This is the fixed body of a flameproof cable gland: it screws into the enclosure wall by an M25 x 1.5 thread, 15 mm long, and its flat shoulder on the wall is the datum. Behind the datum it houses a removable silicone pot with a 20 mm bore, whose outside tapers from 23.6 mm at 5.5 to 27 mm at 30, then a spigot with a 26.9 mm pilot, 2.5 long, and a 31 mm collar that seats at 33; outside, an M33 x 1.5 nut comes forward as far as 19.5, and a rubber boot with a rib 2.3 wide and 28.7 in bore grips from 17 on. It must hold 62 bar inside, carry 4 kA to earth for one second and take a 36 mm spanner, outdoors from -60 to +80 °C, 20,000 times a year.

The fault current and the spanner point to brass hexagon bar, 36 mm across flats, sawn and turned in two chuckings. The flats stay as drawn.

The tightest place is behind the M25 thread, where a 23 mm relief lets the shoulder seat on a tapped wall. With a 20 mm bore, 1.5 mm of wall is left. At 62 bar that sees 6.2 x 10 / 1.5 = 41 MPa, and its 101 mm² warms by about 32 K at 4 kA.

The chamber follows the pot's 4° taper, so the pot seats without a gap and comes free when drawn. Its floor lies at 4.5, 1 mm short of the pot, as room for squeezed rubber. A plain 27 mm mouth, 3 mm deep, centres the spigot. Chamber, mouth and rear face are cut in one chucking, so the collar seats square.

The boot's groove is 30.5 mm in diameter, which stretches the rib by 1.8 mm. At 2.5 mm wide it also ends the M33 thread.

The part in FreeCAD (millimetres):

```python
"""Entry body."""

import math

import FreeCAD as App
import Part
from FreeCAD import Vector

FLATS = 36  # ISO 272 spanner size
CORNERS_D = 39.5
BARREL_D = 35.6  # the round band behind the hexagon
EDGE = 0.3
ARMOUR_THREAD = 33  # M33 x 1.5
THREAD_LEAD = 1
ENTRY_THREAD, ENTRY_THREAD_L = 25, 15  # IEC 60423 M25 x 1.5, eight full turns
ENTRY_RELIEF_D, RELIEF_L = 23, 2  # lets the shoulder seat on a tapped wall
ENTRY_BORE = 20
ENTRY_HEX_L, BAND_FROM, BAND_TO = 4.2, 6, 17
ENTRY_HEX_R = 2
GROOVE_D, GROOVE_L = 30.5, 2.5  # holds the boot and ends the rear thread
ENTRY_L = 33
CHAMBER_D, CHAMBER_FLOOR, CHAMBER_LEAD = 27, 4.5, 0.4
REGISTER_L, CHAMBER_ANGLE = 3, 4  # a plain mouth centres the spigot, a taper seats the pot and lets it go
POT_TO = ENTRY_L - REGISTER_L


def half_section(*outline):
    """The outline's (diameter, z) points joined up, in the YZ plane so that the seam falls on a flat."""
    return Part.makePolygon([Vector(0, d / 2, z) for d, z in outline])


def revolve(wire):
    return Part.Face(wire).revolve(Vector(0, 0, 0), Vector(0, 0, 1), 360)


def chamber_d(z):
    return CHAMBER_D - 2 * math.tan(math.radians(CHAMBER_ANGLE)) * (POT_TO - z)


groove_to = BAND_TO + GROOVE_L

# rounding between the hexagon's corners and the slope down to the band
turn = math.atan2((CORNERS_D - BARREL_D) / 2, BAND_FROM - ENTRY_HEX_L)
round_z = ENTRY_HEX_L - ENTRY_HEX_R * math.tan(turn / 2)


def on_round(angle):
    """The (diameter, z) at this angle of the rounding."""
    return (CORNERS_D - 2 * ENTRY_HEX_R * (1 - math.cos(angle)),
            round_z + ENTRY_HEX_R * math.sin(angle))


lower = half_section(
    (0, -ENTRY_THREAD_L), (ENTRY_THREAD - 2 * THREAD_LEAD, -ENTRY_THREAD_L),
    (ENTRY_THREAD, THREAD_LEAD - ENTRY_THREAD_L), (ENTRY_THREAD, -RELIEF_L),
    (ENTRY_RELIEF_D, -RELIEF_L), (ENTRY_RELIEF_D, 0),
    (CORNERS_D - 2 * EDGE, 0), (CORNERS_D, EDGE), on_round(0))
rounding = Part.Arc(*[Vector(0, d / 2, z) for d, z in
                      (on_round(0), on_round(turn / 2), on_round(turn))]).toShape()
upper = half_section(
    on_round(turn), (BARREL_D, BAND_FROM), (BARREL_D, BAND_TO),
    (GROOVE_D, BAND_TO), (GROOVE_D, groove_to), (ARMOUR_THREAD, groove_to),
    (ARMOUR_THREAD, ENTRY_L - THREAD_LEAD), (ARMOUR_THREAD - 2 * THREAD_LEAD, ENTRY_L),
    (0, ENTRY_L), (0, -ENTRY_THREAD_L))
body = revolve(Part.Wire(lower.Edges + [rounding] + upper.Edges))

# spanner flats
hex_r = FLATS / 2 / math.cos(math.radians(30))
hexagon = Part.makePolygon([
    Vector(hex_r * math.cos(math.radians(60 * i)), hex_r * math.sin(math.radians(60 * i)), -ENTRY_L)
    for i in (0, 1, 2, 3, 4, 5, 0)])
body = body.common(Part.Face(hexagon).extrude(Vector(0, 0, 2 * ENTRY_L)))

# bore, tapered chamber for the pot, register for the spigot
bore = revolve(half_section(
    (0, -ENTRY_THREAD_L), (ENTRY_BORE + 2 * EDGE, -ENTRY_THREAD_L),
    (ENTRY_BORE, EDGE - ENTRY_THREAD_L), (ENTRY_BORE, CHAMBER_FLOOR),
    (chamber_d(CHAMBER_FLOOR), CHAMBER_FLOOR), (CHAMBER_D, POT_TO),
    (CHAMBER_D, ENTRY_L - CHAMBER_LEAD), (CHAMBER_D + 2 * CHAMBER_LEAD, ENTRY_L), (0, ENTRY_L),
    (0, -ENTRY_THREAD_L)))

result = body.cut(bore)
Part.show(result)
```
